- Holds four small electronic modules on the spine inside a reception robot's torso.
- Datum: midway between two upright posts, on their front faces, 550 mm above the floor; x across, z up.
- Posts: 20 wide, centred at x = ±55, each with a slot down the middle of its front face that takes M4 nuts at any height.
- Modules, width x height, each with two M3 threads 7 deep on its centre line:
  - servo hub 66 x 22, z = 64, threads 56 apart, in front
  - lamp coupler 30 x 16, z = 30, 20 apart, in front
  - USB hub 76 x 44, z = −14, 64 apart, in front
  - amplifier 66 x 22, z = −60, 56 apart, behind, between the posts
- Load: 0.17 kg of modules; plugs pushed in by hand with up to 30 N.
- Closed, dry space. 60 a year.

A flat sheet across both posts does the whole job: aluminium 5052, 1.9 mm thick, laser cut in one go, with nothing to bend or tap.

It is 130 mm wide, flush with the posts' outer sides, and 160 mm high, which covers the modules from the top of the servo hub to the bottom of the amplifier. The corners have a radius of 8 mm.

The modules weigh under 2 N, so a hand pushing a plug sets the thickness. With 30 N midway between the fixings, 110 mm apart, the moment is 825 N mm. Even if only 50 mm of the height helps, that is 825 / 30 = 27 MPa.

Four 4.5 mm holes at x = ±55, z = ±45 lie over the slots and clear of every module, so a driver reaches them with all modules mounted. The eight module holes are 3.4 mm. Each is open on the side away from its module, where the screw goes in.

CAD program (CadQuery, mm):

```python
"""Module plate, drawn lying flat: y here is the brief's z, and z = 0 is the face that lies on the posts, with +z to the front."""

import cadquery as cq

THIN = 1.9
CLEAR = {2.5: 2.9, 3: 3.4, 4: 4.5, 5: 5.5, 6: 6.6}
MODULE_PLATE, MODULE_PLATE_Z, MODULE_PLATE_SCREWS = (130, 160), 550, (110, 90)
MODULES = {"Servo hub": (614, (66, 22, 16), 56, 1), "Lamp coupler": (580, (30, 16, 12), 20, 1), "USB hub": (536, (76, 44, 22), 64, 1), "Amplifier": (490, (66, 22, 16), 56, -1)}


def grid(pitch, x=0, y=0):
    return sorted({(x + i * pitch[0] / 2, y + j * pitch[1] / 2) for i in (-1, 1) for j in (-1, 1)})


def module_holes(name):
    return grid((MODULES[name][2], 0))


plate = (
    cq.Workplane("XY")
    .rect(*MODULE_PLATE)
    .extrude(THIN)
    .edges("|Z")
    .fillet(8)
    .faces(">Z")
    .workplane(origin=(0, 0, 0))
    .pushPoints(grid(MODULE_PLATE_SCREWS))
    .hole(CLEAR[4])
    .faces(">Z")
    .workplane(origin=(0, 0, 0))
    .pushPoints([(x, z - MODULE_PLATE_Z) for name, (z, *_) in MODULES.items() for x, _ in module_holes(name)])
    .hole(CLEAR[3])
)

result = plate
```
